- The job: stop a quadcopter's four arms from swinging if their clamp screws slip. An arm may turn 1° at most.
- It sits in the 5.5 mm space between two plates, at the centre of the frame (datum; x across, y aft).
- Four arm roots point inward at 36° to the x axis. Their centre lines pass through (±15.25, ±15.25).
- Each root is 10 mm wide. Its parallel sides end 8.85 mm inward of that point, then taper to a tip 12.85 mm inward. Its corners have 1.5 mm radii.
- The arms slide in from outside, one at a time.
- Between the roots, M2 nuts for a circuit board lie under the upper plate, at (±18.0, 1.5), (0, -16.5) and (0, 19.5). The part must clear them.
- A 5 mm jig pin at the centre locates it during building.
- No load while the clamps hold.
- It must not conduct. Quantity: 1,000 a year.

Filling the gap between the plates takes a 5.5 mm piece. Phenolic laminate sheet of that thickness insulates and can be routed to the outline.

The shape is a star with four notches. Each notch follows a pointed root, with 0.03 mm of play on each side and 0.1 mm at the end. Prongs 3 mm wide at the end run 8.5 mm along the root, where its sides are still parallel; the four at front and rear narrow to 2.2 mm at the foot. The valleys between the prongs clear the M2 nuts, 4.6 mm across corners, by at least 0.7 mm. After the corner radii about 6.9 mm of straight side is left, so the total play of 0.06 mm lets the arm turn 0.06 / 6.9, or 0.5°.

That holds only at the drawn sizes. Routed widths good to ±0.05 mm can leave 0.16 mm of play. On 6 mm prongs, with 4.4 mm of straight side, that is 0.16 / 4.4, or 2.1°, over twice the 1° allowed; on these it is still 0.16 / 6.9, or 1.3°. At the other extreme the root is 0.04 mm too wide to go in. So the notch's width is held to 10.06 ±0.025 mm, with the cutter's offset set from a trial piece, and a root width of 10 ±0.025 mm is asked of the arm's designer. The play is then 0.01 to 0.11 mm, so the arm turns 0.11 / 6.9, or 0.9°, at most.

The inside corners have a 1.4 mm radius, which a 2.4 mm cutter reaches and which clears the root's 1.5 mm corner. The prong ends are rounded to 0.8 mm, so a root finds its way in. A 5 mm hole in the middle takes the jig pin.

The model, in CadQuery:

```python
"""Key. A star whose four notches take the pointed arm roots."""

import math
import cadquery as cq

ARM_T = 5.5
STACK = 30.5
DIAGONAL = 225
ARM_ANGLE = 36
ARM_COS, ARM_SIN = math.cos(math.radians(ARM_ANGLE)), math.sin(math.radians(ARM_ANGLE))
STACK_TO_MOTOR = math.sqrt((DIAGONAL / 2) ** 2 - (STACK / 2 * (ARM_COS - ARM_SIN)) ** 2) - STACK / 2 * (ARM_COS + ARM_SIN)
MOTOR = (STACK / 2 + STACK_TO_MOTOR * ARM_COS, STACK / 2 + STACK_TO_MOTOR * ARM_SIN)
ROOT_HALF, ROOT_CORNER, ROOT_TIP = 5, -100, -104
KEY_PLAY, KEY_END_PLAY, KEY_REACH, KEY_PRONG = 0.03, 0.1, 8.5, 3  # each root is a snug fit between its two prongs; the notch's width is held to 0.025 either way, and the same is asked for the root's
KEY_VALLEYS, KEY_VALLEY_R, KEY_R, KEY_TIP_R = (13, 12.5), 2.5, 1.4, 0.8
KEY_HOLE = 5  # the building jig's pin goes through the lower plate and the key


def rounded(corners, thickness):
    """A plate inside corners (x, y, radius)."""
    plate = cq.Workplane("XY").polyline([c[:2] for c in corners]).close().extrude(thickness)
    for radius in sorted({c[2] for c in corners}):
        points = [cq.Vector(x, y, thickness / 2) for x, y, r in corners if r == radius]
        plate = (
            plate.edges("|Z")
            .filter(lambda e: any((e.Center() - p).Length < 1e-3 for p in points))
            .fillet(radius)
        )
    return plate


def across(half):
    """Completes a half outline about the Y axis."""
    return half + [(-x, y, r) for x, y, r in reversed(half) if x]


def along(half):
    """Completes a half outline about the X axis."""
    return half + [(x, -y, r) for x, y, r in reversed(half) if y]


def on_arm(u, v):
    """A point of the right rear arm, in the frame."""
    return MOTOR[0] + u * ARM_COS - v * ARM_SIN, MOTOR[1] + u * ARM_SIN + v * ARM_COS


side, corner = ROOT_HALF + KEY_PLAY, ROOT_CORNER - KEY_END_PLAY
notch = [(corner + KEY_REACH, -side - KEY_PRONG, KEY_TIP_R), (corner + KEY_REACH, -side, KEY_TIP_R), (corner, -side, KEY_R), (ROOT_TIP - KEY_END_PLAY, 0, KEY_R)]
quarter = [(KEY_VALLEYS[0], 0, KEY_VALLEY_R), *[(*on_arm(u, v), r) for u, v, r in along(notch)], (0, KEY_VALLEYS[1], KEY_VALLEY_R)]
key = (
    rounded(along(across(quarter)), ARM_T)
    .faces(">Z")
    .workplane(origin=(0, 0, 0))
    .hole(KEY_HOLE)
)

result = key
```
